In a patrol robot's drive, a gearbox hangs on the wheel shaft and would turn with it. An arm on the gearbox, 100 mm long, ends in a rubber bush. This part holds the bush to the chassis.

Measured inward from the inner face of the chassis wall:

- The wall is mild steel, 3.42 mm thick, with a 12.2 mm hole.
- The bush has a 12 mm bore and reaches from 9.6 to 29.6 mm.
- The gearbox is fitted by sliding the bush on from the free end. It has 30 mm of sideways movement, so nothing may reach beyond 39 mm.
- The wheel's peak torque of 71 N m, in forward drive, puts 710 N on the bush, across its axis. Braking and reversing put up to 380 N on it the other way.
- The wall's outer face must stay flush.
- Wanted: 400 a year, for damp surroundings.

A 710 N side load on a stub that stands out from thin sheet is mostly a bending problem at its root. I turn the pin from S235, which welds well to the wall. Bare, it would rust in the damp, so it is painted with the chassis once it is welded in.

The shank is 11.96 mm, a sliding fit in the bush. Some 0.06 mm of paint a side makes it 12.08 mm, which the rubber takes up. A collar 20 mm across and 7.5 mm long sits against the wall. It sets the depth, spreads the load on the sheet and shortens the free lever. It ends 2 mm before the bush.

From the bush's middle to the collar is 12.1 mm, so the shank sees 710 × 12.1 / 168 = 51 MPa. Without the collar the full 19.6 mm would act, with 83 MPa right at the weld.

The wall still takes the full moment, 710 × 19.6 = 13,900 N mm. So the weld must run all round the collar's edge, on the inside, as a 3 mm fillet. Its throat of 2.1 mm sees 13,900 / (π × 10² × 2.1) = 21 MPa. The sheet at the collar's edge sees roughly 13,900 / (10 × 3.42²) = 119 MPa, about half of mild steel's yield of 235 MPa. A weld on the outer face alone, ground flush, won't do: the foot's chamfer leaves it only about 0.5 mm deep.

The foot fills the hole and ends flush outside. The nose passes the bush by 2 mm and has a 1 mm chamfer, so that the bush finds its way on.

The model, in build123d:

```python
"""Torque pin. z is the distance from the robot's middle: the wall's inner face lies at z = 218.58, and inward is toward smaller z."""

from build123d import *

REDUCER_X = 146
REDUCER_HALF = 43
TORQUE_PIN_D = 12
TORQUE_COLLAR = (20, 7.5)
PAN_T = 3.42
PAN_X = 222


def outline(corners, plane=Plane.XY, rounds=()):
    """A polygon; rounds lists (corner, radius)."""
    clockwise = sum(a[0] * b[1] - a[1] * b[0] for a, b in zip(corners, corners[1:] + corners[:1])) < 0
    with BuildSketch(plane) as sketch:
        Polygon(*(corners[::-1] if clockwise else corners), align=None)
        for corner, radius in rounds:
            fillet(sketch.vertices().sort_by_distance((*corner, 0))[0], radius)
    return sketch.sketch


def turned(profile, mode=Mode.ADD):
    """Revolves (radius, z) about Z."""
    revolve(outline(profile, Plane.XZ), Axis.Z, mode=mode)


PAN_INSIDE = PAN_X - PAN_T
ARM_FACE = REDUCER_X + REDUCER_HALF
TORQUE_PIN_R, TORQUE_COLLAR_Z = TORQUE_PIN_D / 2 - 0.02, PAN_INSIDE - TORQUE_COLLAR[1]
TORQUE_PIN_NOSE = [(TORQUE_PIN_R - 1, ARM_FACE - 2), (TORQUE_PIN_R, ARM_FACE - 1), (TORQUE_PIN_R, TORQUE_COLLAR_Z), (TORQUE_COLLAR[0] / 2, TORQUE_COLLAR_Z)]
TORQUE_PIN_FOOT = [(TORQUE_PIN_R - 0.5, PAN_X), (TORQUE_PIN_R, PAN_X - 0.5), (TORQUE_PIN_R, PAN_INSIDE), (TORQUE_COLLAR[0] / 2, PAN_INSIDE)]

with BuildPart() as pin:
    turned([(0, TORQUE_PIN_NOSE[0][1]), *TORQUE_PIN_NOSE, *TORQUE_PIN_FOOT[::-1], (0, PAN_X)])

result = pin.part
```
